The upper end of a 13 kg refrigerator door turns on a 9.9 mm pin, and this part holds that pin out in front of the cabinet. The pin hangs through the part from a 14 mm collar, which is welded on top. Taking the pin's axis as datum, the cabinet's flat top begins 33.5 mm to the rear and has three M5 threads: 67.5 mm back on the axis line, 67.5 mm back and 32 mm to the left, and 85.5 mm back and 16 mm to the left; the door's top lies 3 mm lower than the cabinet's. A plastic cover over the part needs an M4 thread 27.5 mm back and 34 mm to the left, and leaves room from 62 mm left to 15 mm right and from 14 mm in front to 101 mm behind; the pin pulls sideways with up to 120 N, 7 mm below the cabinet's top, and 3,000 a year are required.

Pin and screws can share the level of the cabinet's top, so a flat plate is enough. It is cut from 4 mm mild steel, 56 mm wide and 107.5 mm long, and its underside passes 3 mm above the door.

The pin's hole is 10 mm, centred 12 mm from the front and right-hand edges, which leaves 7 mm of steel round it. Three 5.5 mm holes take the M5 screws with 0.25 mm a side, which lets the door be set straight before they are tightened. The cover's M4 thread is cut directly in the plate; 4 mm gives it a full diameter, so no nut is needed below.

The pull acts 9 mm below the plate's middle and bends it most at the pin's hole: 120 x 9 / (25 x 4² / 6) = 16 MPa. The left front corner is cut off at a slant, and all corners are rounded to 6 mm.

The part in CadQuery (millimetres):

```python
"""Top hinge."""

import cadquery as cq

PLATE = 4
BRACKET_X = 264
BRACKET_W = 56
TOP_SCREWS = ((-16, 34), (16, 34), (0, 52))  # x from the plate's middle, y from the cabinet's front
DOOR_FRONT = -55
DOOR_BACK = -12
HINGE_X = 280
HINGE_Y = (DOOR_FRONT + DOOR_BACK) / 2
HINGE_COVER_SCREW = (246, -6)

x, y = BRACKET_X - HINGE_X, -HINGE_Y
left, right = x - BRACKET_W / 2, x + BRACKET_W / 2
hinge = (
    cq.Workplane("XY")
    .polyline([(right, -12), (right, y + 62), (left, y + 62), (left, 20), (-10, -12)])
    .close()
    .extrude(PLATE)
    .edges("|Z")
    .fillet(6)
    .faces(">Z")
    .workplane(origin=(0, 0, 0))
    .pushPoints([(x + dx, y + dy) for dx, dy in TOP_SCREWS])
    .hole(2 * 2.75)
    .pushPoints([(HINGE_COVER_SCREW[0] - HINGE_X, HINGE_COVER_SCREW[1] + y)])
    .hole(2 * 2)
    .pushPoints([(0, 0)])
    .hole(2 * 5)
)

result = hinge
```
